- Job: closes the cable room in the underside of a robot's forearm, flush with the surface. It comes off for service.
- Datum: elbow axis, x along the forearm.
- Recess in the aluminium forearm, 4 mm deep: a round end of radius 71 about the datum, its tangents narrowing toward radius 52 at x 285, and a straight end at x 221 with corners of radius 9.
- Eight M3 threads at (−66, 0), (4.4, ±65.9), (92.2, ±60), (180, ±54.1) and (216, 0).
- Between lid and forearm lie a soft gasket and, round each screw, a hard spacer ring 1 mm high.
- Cleanroom, wiped with isopropanol; nothing may stand out that catches a cloth.
- 40 a year.

Flush with a 4 mm recess, on rings 1 mm high, means a lid 3 mm thick. I mill it from 6061 plate, the forearm's own metal, so both grow alike with heat and take the same finish.

The outline follows the recess with 0.2 mm of play all round. That is enough for the lid to come out freely, and leaves little for dirt to gather in.

Screw heads may not stand out, so all eight holes are countersunk for M3. The sink is 1.7 mm deep and leaves 1.3 mm of plate under it. The hard rings take the screws' pull right there, so the lid doesn't dish between them and the gasket is squeezed evenly. The screws stand 4.8 mm from the edge, which leaves 1.4 mm beside each countersink.

The model, in CadQuery:

```python
"""Outer lid."""

from math import asin, cos, degrees, radians, sin
import cadquery as cq

BOTH = (-1, 1)
M3_CLEAR = 3.4
OUTER_LEN = 285
LINK_R = 73
POCKET_R = 11
LID_T = 3
LID_INSET = 2
LID_PLAY = 0.2
LID_SCREW_INSET = 7
WRIST_R = 54
NOSE_X = 223
TAPER = degrees(asin((LINK_R - WRIST_R) / OUTER_LEN))


def rim_place(x, r, bearing, along=0):
    """A place r out from the point x of a link's middle line; its own x points outward."""
    return cq.Location((x, 0, 0), (0, 0, 1), bearing) * cq.Location((r, along, 0))


OUTER_LID_RIM = ([rim_place(0, LINK_R - LID_SCREW_INSET, s * (90 - TAPER), -s * along) for along in (0, 88, 176) for s in BOTH]
                 + [rim_place(0, LINK_R - LID_SCREW_INSET, 180)])
OUTER_LID_HOLES = [p.toTuple()[0] for p in OUTER_LID_RIM] + [(NOSE_X - LID_SCREW_INSET, 0, 0)]


def outer_lid(inset):
    """A round end and its two tangents, cut off square at the nose."""
    lean = radians(TAPER)
    r = LINK_R - inset
    nose_x = NOSE_X - inset
    nose_y = (r - nose_x * sin(lean)) / cos(lean)
    a = (r * sin(lean), r * cos(lean))
    return (
        cq.Workplane("XY")
        .moveTo(*a)
        .threePointArc((-r, 0), (a[0], -a[1]))
        .lineTo(nose_x, -nose_y)
        .lineTo(nose_x, nose_y)
        .close()
        .extrude(LID_T)
        .edges("|Z").edges(">X")
        .fillet(POCKET_R - inset)
    )


# The screws are countersunk from the underside; the hole pattern is symmetric about the X axis.
underside = cq.Plane(origin=(0, 0, 0), xDir=(1, 0, 0), normal=(0, 0, -1))

result = (
    outer_lid(LID_INSET + LID_PLAY)
    .copyWorkplane(cq.Workplane(underside))
    .pushPoints(OUTER_LID_HOLES)
    .cskHole(M3_CLEAR, 2 * 1.12 * 3, 90)
)
```
